- Carries an end stop of a swivel unit and sets its position by turning: 1.35 mm each way, readable in steps of 0.25 mm.
- Datum: housing face, z outward.
- Housing: recess Ø66.5 from z 0 to −3.2; thread M60 × 1.5 to z −12; smooth bore Ø57 from about z −15 to −23.5, to be sealed.
- Clamp eye Ø64 from z 1.5 to 9.5. Its back face and the recess floor are the limits of travel.
- Stop cover: Ø64, seated at z 12.5, with a Ø49.9 × 6 spigot, its O-ring, and six M3 screws on R28.25.
- A piston nose, Ø30, moves inside, and a Ø22 damper is taken out through it.
- 7.6 kN outward from the cover at the peak; air to 8 bar also on the sleeve's inner end.
- 1,600 a year.

The travel limits decide the collar. Between recess floor and clamp there are 4.7 mm; less 2.7 mm of travel, the collar is 2 mm thick, at Ø66.

The sleeve is turned from C45 tube in two chuckings, drilled, tapped and marked on the mill, and blackened. About four turns of thread engage. With the air on the sleeve's own end they carry 8,000 N, and over π × 58.5 × 6 mm that gives some 7 MPa. The thread relief, Ø57.7 over a Ø50 bore, is the thinnest section in the load path at 12 MPa.

Behind the thread a Ø56.9 land carries an O-ring groove for the smooth bore. The Ø63.88 neck slides in the open clamp eye. Its end face has six M3 threads, and six shallow ticks are cut into the neck's outside at that end. One turn moves the stop 1.5 mm, so each tick stands for 0.25 mm.

CAD program (CadQuery, mm):

```python
"""Adjusting sleeve."""

import math
import cadquery as cq

BORE = 50
STOP_TRAVEL = 1.35  # each way: a full 3 degrees at the pinion
M3 = (3, 0.5, 2.5)
M60_FINE = (60, 1.5, 58.5)
M3_TAP_DEPTH, M3_DRILL_DEPTH = 7, 8.5
DRILL_POINT = 140
EASE, BREAK, LEAD_IN = 0.3, 0.4, 0.6  # chamfers: fine edges, broken edges, and where a seal or bearing goes on
THREAD_LEAD = 0.7  # a thread's chamfer, in pitches
COLLAR_ROOM = 3.2
O_GROOVE_W = {1.5: 2, 2: 2.6}  # by cord
STOP_D, SLEEVE_OUT, SLEEVE_IN = 64, 12.5, 21.5
SLEEVE_PLAY = 0.12  # the least, of an h8 neck in the clamp shell's H7 eye
COLLAR_D, COLLAR_H = 66, 2
COLLAR_Z = STOP_TRAVEL - COLLAR_ROOM
SLEEVE_RELIEF_D, SLEEVE_RELIEF_W, SLEEVE_THREAD_END = 57.7, 2.5, 11.5
SLEEVE_LAND_D, SLEEVE_GROOVE_D, SLEEVE_GROOVE_Z = 56.9, 53.8, -19.6
TICK_D, TICK_DEPTH, TICK_L = 1.5, 0.15, 2.7  # six ticks, each a quarter millimetre of travel, cut as shallow flutes
COVER_SCREW_R = 28.25
COVER_SCREWS = 6


def turned(*points):
    """A turned piece from the (diameter, z) corners of its half section; a third number chamfers that corner."""
    section = [(d / 2, z) for d, z in chamfered(points)]
    return cq.Workplane("XZ").polyline(section).close().revolve(360, (0, 0, 0), (0, 1, 0))


def chamfered(points):
    """(diameter, z) corners, with each chamfer worked out as two corners."""
    out = []
    for k, (d, z, *size) in enumerate(points):
        if not size:
            out.append((d, z))
            continue
        for other in (points[k - 1], points[(k + 1) % len(points)]):
            run = math.hypot((other[0] - d) / 2, other[1] - z)
            out.append((d + (other[0] - d) * size[0] / run, z + (other[1] - z) * size[0] / run))
    return out


def tapped(thread, tap_depth, drill_depth):
    """The room of a tapped hole below z = 0, with the drill's point."""
    point = thread[2] / 2 / math.tan(math.radians(DRILL_POINT / 2))
    return turned(
        (0, 0), (thread[0], 0), (thread[0], -tap_depth),
        (thread[2], -tap_depth), (thread[2], -drill_depth), (0, -drill_depth - point))


def groove(d, floor_d, z, width):
    """The four corners of a groove from z to z + width, in a face of diameter d."""
    return [(d, z), (floor_d, z), (floor_d, z + width), (d, z + width)]


SLEEVE_SECTION = [
    (BORE, -SLEEVE_IN, BREAK), (SLEEVE_LAND_D, -SLEEVE_IN, LEAD_IN), *groove(SLEEVE_LAND_D, SLEEVE_GROOVE_D, SLEEVE_GROOVE_Z, O_GROOVE_W[2]),
    (SLEEVE_LAND_D, -SLEEVE_THREAD_END), (M60_FINE[0], -SLEEVE_THREAD_END, THREAD_LEAD * M60_FINE[1]), *groove(M60_FINE[0], SLEEVE_RELIEF_D, COLLAR_Z - SLEEVE_RELIEF_W, SLEEVE_RELIEF_W)[:3],
    (COLLAR_D, COLLAR_Z), (COLLAR_D, COLLAR_Z + COLLAR_H), (STOP_D - SLEEVE_PLAY, COLLAR_Z + COLLAR_H), (STOP_D - SLEEVE_PLAY, SLEEVE_OUT, EASE), (BORE, SLEEVE_OUT, LEAD_IN)]
TICK_R = (STOP_D - SLEEVE_PLAY + TICK_D) / 2 - TICK_DEPTH

screw_hole = tapped(M3, M3_TAP_DEPTH, M3_DRILL_DEPTH).val()
screw_holes = (
    cq.Workplane("XY", origin=(0, 0, SLEEVE_OUT))
    .polarArray(COVER_SCREW_R, 90, 360, COVER_SCREWS)
    .eachpoint(lambda loc: screw_hole.moved(loc), True)
)
ticks = (
    cq.Workplane("XY", origin=(0, 0, SLEEVE_OUT))
    .polarArray(TICK_R, 90, 360, COVER_SCREWS)
    .circle(TICK_D / 2)
    .extrude(-TICK_L)
)

result = turned(*SLEEVE_SECTION).cut(screw_holes).cut(ticks)
```
